- Forms the top and both ends of a control cabinet on a truck's deck.
- Datum: the cabinet's lower rear corner on its open service side; x forward, y inward, z up.
- Inside: a computer, a safety controller and a circuit board on the back wall, giving off about 70 W. They and their cables need 740 x 200 x 390 mm.
- A back wall, a floor and a removable cover close the other sides.
- Through the top: a cable tube of 28 mm bore at x 574, y 142; a 50 mm grommet hole at x 736, y 117; a 25 mm one at x 666, y 87.
- A touch panel of about 12 kg hangs with its centre 160 mm out from the service side, on two M8 screws at x 651 and 731, y 42.
- Indoors, dusty, with vibration. 60 a year.

Three sides of a box from one sheet means two bends and no welds between the top and the ends. The hood is a wide inverted U, 779 mm long, 410 mm high and 216 mm deep, laser-cut from S235 and bent with a 10 mm outside radius. The open sides take the wall, floor and cover.

Sheet of 4 mm is more than an enclosure needs, but the touch panel hangs from the top: 12 kg x 9.81 x 0.2 m = 24 N m about its screws, before anyone leans on it. The thickness also gives a sound base for welding on the cable tube and nuts. The two screw holes are 11 mm, for those nuts: an M8 weld nut to DIN 929 has a 10.5 mm collar that sits in the hole, and the usual 9 mm clearance hole for an M8 screw would be 1.5 mm too small for it.

All cable and screw holes are in the top, cut in the flat along with the outline. Each end has eight slots of 130 x 6 mm, about 62 cm² in all, so air can pass from end to end and carry off the 70 W without a fan. Whether that holds on a hot day is to be tested.

The model, in CadQuery:

```python
"""Cabinet hood, drawn in the truck's coordinates: the brief's datum corner lies at x 69, y 183, z 1520."""

import cadquery as cq

PANEL_NUT_HOLE = 11  # lets in the 10.5 mm collar of an M8 weld nut, DIN 929
TOP_Z = 1514
DECK_T = 6
BAY_Y = 325
CABINET_X = (69, 848)
CABINET_Y = (183, 399)
CABINET_Z = (TOP_Z + DECK_T, 1930)
CABINET_T = 4
CABINET_R = 10
ROOF_WAY = (805, 300)
PANEL_WAY = [(715, 83), (735, 270)]
GROMMETS = {"Loom grommet": (50, 42, CABINET_T), "Cabinet grommet": (25, 19, CABINET_T)}  # hole, bore, panel
CONDUIT_AT = (643, BAY_Y)
CONDUIT_D = 32
CONDUIT_WALL = 2
PANEL_SCREWS = [(720, 225), (800, 225)]


def mid(pair):
    return (pair[0] + pair[1]) / 2


def span(pair):
    return pair[1] - pair[0]


def block(inset):
    """The hood's outline as a solid, moved in from the sides and the roof."""
    return (
        cq.Workplane("XY", origin=(CABINET_X[0] + inset, CABINET_Y[0], CABINET_Z[0]))
        .box(span(CABINET_X) - 2 * inset, span(CABINET_Y), span(CABINET_Z) - inset, centered=False)
        .edges("|Y and >Z")
        .fillet(CABINET_R - inset)
    )


roof = cq.Workplane("XY", origin=(0, 0, CABINET_Z[1]))
side = cq.Workplane("YZ", origin=(CABINET_X[0], mid(CABINET_Y), 1720))

result = (
    block(0)
    .cut(block(CABINET_T))
    .copyWorkplane(roof)
    .pushPoints([CONDUIT_AT])
    .hole(CONDUIT_D - 2 * CONDUIT_WALL, CABINET_T)
    .copyWorkplane(roof)
    .pushPoints(PANEL_SCREWS)
    .hole(PANEL_NUT_HOLE, CABINET_T)
    .copyWorkplane(roof)
    .pushPoints([PANEL_WAY[1]])
    .hole(GROMMETS["Cabinet grommet"][0], CABINET_T)
    .copyWorkplane(roof)
    .pushPoints([ROOF_WAY])
    .hole(GROMMETS["Loom grommet"][0], CABINET_T)
    # vents
    .copyWorkplane(side)
    .rarray(1, 24, 1, 8)
    .slot2D(130, 6)
    .cutBlind(span(CABINET_X))
)
```
